What's wanted is the front half of the upper arm's cover. Datum: the shoulder's centre; x sideways, y back, z up.

It meets the rear half at y 0, where the half width is 36 at z -145 and 42.5 at z -45. Above z -44 a shoulder ring that doesn't roll with the arm takes the space behind y -30.

Inside, a plate on the arm's frame has its front at y -42, within x ±20, from z -52 to 20. A boss 39 across stands on it to y -45, centred on the datum, and should stay visible. The frame's two ears end at x ±39.5, between y ±12 and z -73 to -44, with M3 threads at y -7, z -68. A drive 70 across hangs under the frame, on the vertical through the datum, from z -52 to -105. The bracket below it turns within 35 of that line down to z -119, narrowing to 32 at z -145. The elbow's cover, 72 across and nearly round, turns from z -146 down.

Knocks and dust only. Both arms need one: 200 a year.

This is a light skin with a free shape, so it is printed in PA12 powder with a 2 mm wall and painted.

It tapers from 85 mm wide at the shoulder to 72 at the seam with the elbow's cover. The front lies at y -46 at the top, which keeps the skin 2 mm clear of the frame's plate in the middle and 1 mm at its lower corners, and at y -36 at the bottom to match the elbow. The head is rounded about the roll axis, so its outline stays the same as the arm rolls.

Above z -44.5 the shell stops at y -30.6 and runs 0.6 in front of the shoulder's ring. Below that it reaches back to the seam, where it leaves 0.25 mm.

A 40 mm hole shows the boss, and a shallow dish about 48 across leads down to it. At each ear the wall is thickened inward and cut flat at x ±39.5. One countersunk M3 screw a side clamps it there. But the two screws lie on one line, and by themselves only their grip would stop the cover from turning about it: the head's edge is 110 mm above them, so a knock that turned it 0.3° would close the 0.6 mm, and it would rub on the shoulder's ring. So a rib inside, from x -15 to 15 and z -28 to -24, rests on the frame's plate at y -42. A gap of 0.2 mm there would be 0.5 mm at the head's edge, and the print alone varies by more. The rib is therefore drawn 0.3 mm too long, to y -41.7, and filed on its own arm until the head's edge stands 0.6 mm off the ring with the rib on the plate. The other way only the screws' grip holds the cover, but there the head moves off the ring, and at 0.4° the lower edge meets the rear half. The shape is symmetric left to right, so both arms take the same piece.

CAD program (CadQuery, mm):

```python
"""Front arm cover. The front half of the upper arm's cover; both arms share them."""

import math
import cadquery as cq

CLEARANCE = 3.4  # ISO 273 medium, M3
SUNK_HEAD = 2.24  # ISO 10642 head, in diameters
SMALL_FRONT = 52
WALL = 2  # of printed shells
GAP = 0.25  # half a seam between shells
HUB_R = 19.5
ARM_ROLL_REAR = 28
SMALL_RING_T = 6
YOKE_Y = (-45, -42)
ARM_YAW_REAR, YAW_SEAT_T, EAR_X, EAR_SCREW = -52, 8, 39.5, (7, -68)
ARM_SEAM, ARM_DISH = -145, (52, 1.5)  # the cone that cuts the front cover's dish round the boss: its large diameter and its height, of which 0.5 stands outside the front
ARM_RIB = 15, -28, -24, 0.3  # it rests on the yoke's plate, and keeps the cover from turning about its screws: half width, lowest, highest, and what is left on it to file
ARM_ROWS = (ARM_SEAM, 36, 36, 2.3), (-125, 38, 38.5, 2.4), (-100, 40, 41.5, 2.7), (-68, 42, 45, 3.3), (-45, 42.5, 46, 4), (0, 42.5, 46, 4.5)  # z, half width, half depth, fullness


def polar(r, angle):
    return r * math.cos(math.radians(angle)), r * math.sin(math.radians(angle))


def section(z, a, b, n):
    """The outline at height z. n: 2 an ellipse, 3 full, 6 nearly square."""
    edges = []
    for side in (1, -1):
        fine = []
        for k in range(401):
            t = k * math.pi / 400
            u = abs(math.sin(t)) ** (2 / n) if 0 < k < 400 else 0
            v = math.copysign(abs(math.cos(t)) ** (2 / n), math.cos(t))
            fine.append(cq.Vector(side * a * u, -side * b * v, z))
        run = [0]
        for p, q in zip(fine, fine[1:]):
            run.append(run[-1] + (q - p).Length)
        points = [fine[0]]
        for k in range(1, 12):
            s = run[-1] * k / 12
            i = sum(r <= s for r in run) - 1
            points.append(fine[i] + (fine[i + 1] - fine[i]) * ((s - run[i]) / (run[i + 1] - run[i])))
        points.append(fine[-1])
        tangents = [cq.Vector(k * side * run[-1] / 12, 0, 0) for k in (1, -1)]
        edges.append(cq.Edge.makeSpline(points, tangents=tangents, parameters=list(range(13)), scale=False))
    return cq.Wire.assembleEdges(edges)


def even(rows):
    """Rows at even steps, on curves that pass through the given ones and never overshoot them."""
    steps = [math.hypot(b[0] - a[0], max(abs(v - u) for u, v in zip(a[1:3], b[1:3]))) for a, b in zip(rows, rows[1:])]
    rates = [[(v - u) / h for u, v in zip(a, b)] for a, b, h in zip(rows, rows[1:], steps)]
    slopes = [rates[0], *([2 * p * q / (p + q) if p * q > 0 else 0 for p, q in zip(a, b)] for a, b in zip(rates, rates[1:])), rates[-1]]
    out, count = [], min(max(round(sum(steps) / 12), 16), 30)
    for i in range(count):
        s, k = i * sum(steps) / (count - 1), 0
        while k < len(steps) - 1 and s > steps[k]:
            s, k = s - steps[k], k + 1
        t, h = s / steps[k], steps[k]
        out.append([
            (1 + 2 * t) * (1 - t) ** 2 * a + t * (1 - t) ** 2 * h * p + t * t * (3 - 2 * t) * b + t * t * (t - 1) * h * q
            for a, b, p, q in zip(rows[k], rows[k + 1], slopes[k], slopes[k + 1])
        ])
    return out


ARM_RING = ARM_ROLL_REAR - SMALL_FRONT - SMALL_RING_T


def arm_body(wall):
    """The upper arm's cover, or the room in it: a taper, closed by a round head about the roll axis."""
    _, r, deep, n = ARM_ROWS[-1]
    rows = [(z - (1 if wall and z == ARM_SEAM else 0), a - wall, b - wall, m) for z, a, b, m in ARM_ROWS]
    for angle in (15, 30, 45, 60, 72, 83):
        a, z = polar(r - wall, angle)
        rows.append((z, a, deep - wall - 10 * (1 - a / (r - wall)), n))
    return cq.Workplane(obj=cq.Solid.makeLoft([section(*row) for row in even(rows)]))


(y, z), top = EAR_SCREW, ARM_YAW_REAR + YAW_SEAT_T
edge = ARM_RING - 0.6

room = arm_body(WALL)
for side in (1, -1):
    room = room.cut(cq.Workplane(origin=(side * 40, 0, z)).box(20, 2 * (y + 6), 12))

half_space = (
    cq.Workplane("YZ")
    .moveTo(-GAP, -200)
    .lineTo(-60, -200)
    .lineTo(-60, 60)
    .lineTo(edge, 60)
    .lineTo(edge, top - 0.5 + 4)
    .tangentArcPoint((4, -4), relative=True)
    .lineTo(-GAP, top - 0.5)
    .close()
    .extrude(50, both=True)
)
cover = arm_body(0).cut(room).intersect(half_space)
cover = cover.cut(
    cq.Workplane(origin=(0, 0, z - 7)).box(2 * EAR_X, 2 * (y + 7), top - z + 7, centered=(True, True, False))
)

# countersunk ear screws
hole_r, head_r, seat = CLEARANCE / 2, SUNK_HEAD * 3 / 2, EAR_X + 2.3
screw = (
    cq.Workplane("XY", origin=(0, -y, z))
    .polyline([
        (EAR_X, 0), (EAR_X, hole_r), (seat - (head_r - hole_r), hole_r),
        (seat, head_r), (seat + 2, head_r), (seat + 2, 0),
    ])
    .close()
    .revolve(360, (0, 0, 0), (1, 0, 0))
)
cover = cover.cut(screw).cut(screw.mirror("YZ"))

# opening for the hub
cover = cover.cut(
    cq.Workplane("XZ", origin=(0, YOKE_Y[1], 0)).circle(HUB_R + 0.5).extrude(60 + YOKE_Y[1])
)

half, low, high, stock = ARM_RIB
rib = cq.Workplane(origin=(0, YOKE_Y[0], low)).box(
    2 * half, YOKE_Y[1] + stock - YOKE_Y[0], high - low, centered=(True, False, False)
)
cover = cover.union(rib)  # rooted in the wall

dish = cq.Solid.makeCone(HUB_R, ARM_DISH[0] / 2, ARM_DISH[1], cq.Vector(0, YOKE_Y[0], 0), cq.Vector(0, -1, 0))
cover = cover.cut(cq.Workplane(obj=dish))

result = cover
```
